Pumped gas leaves a diffusion pump's body, a cylinder 550 mm outside with a 5 mm wall, through this duct and passes into a 139.7 × 5.6 mm pipe elbow that starts 445 mm from the pump's axis. The body's round port is 160.4 mm across and centred 130 mm above the boiler plate, where hot oil stands 51 mm deep and must not spill over; inside, the jet stack is lifted past with its outermost face 254 mm from the axis, and outside, 9.53 mm cooling tube is wound round the duct between 287 and 414 mm. It has vacuum inside and 1 bar outside, carries 15 kg of elbow, pipe, flange and fittings at a lever of at most 360 mm from the body, and is needed 60 times a year from a shop whose plate rolls form one radius per piece.

Two diameters have to be joined, and rolls that form a single radius cannot make a cone. This one is spun from mild steel S235 as a deep cup, whose bottom is then bored out and faced off.

It is 187 mm long, so its inner end stands 258 mm from the pump's axis and clears the passing stack by 4 mm. The first 20 mm are a straight 160 mm cylinder. They reach out to 278 mm, past the body's surface at 275 mm, so the whole curved weld seam lies on a constant diameter. From there the duct narrows at 3.5° a side to 139.7 mm, flush with the elbow's outside.

The wall is 4 mm. It puts the lower lip 130 − 76 = 54 mm above the boiler plate, 3 mm over the hot oil. Stress is low: air pressure gives 0.1 × 80 / 4 = 2 MPa, and the hanging weight 15 × 9.81 × 360 / 74,600 = 0.7 MPa.

The model, in CadQuery:

```python
"""Foreline cone. z = 0 is its narrow end at the elbow, 445 mm from the pump's axis; z runs toward the pump."""

import cadquery as cq

PIPE_D = 139.7
CONE_D, CONE_T, CONE_L, CONE_LAND = 160, 4, 187, 20
CONE = [(PIPE_D / 2, 0), (CONE_D / 2, CONE_L - CONE_LAND), (CONE_D / 2, CONE_L)]
outside = CONE
inside = [(r - CONE_T, z) for r, z in CONE]

result = (
    cq.Workplane("XZ")
    .polyline(outside + inside[::-1])
    .close()
    .revolve(360, (0, 0), (0, 1))
)
```
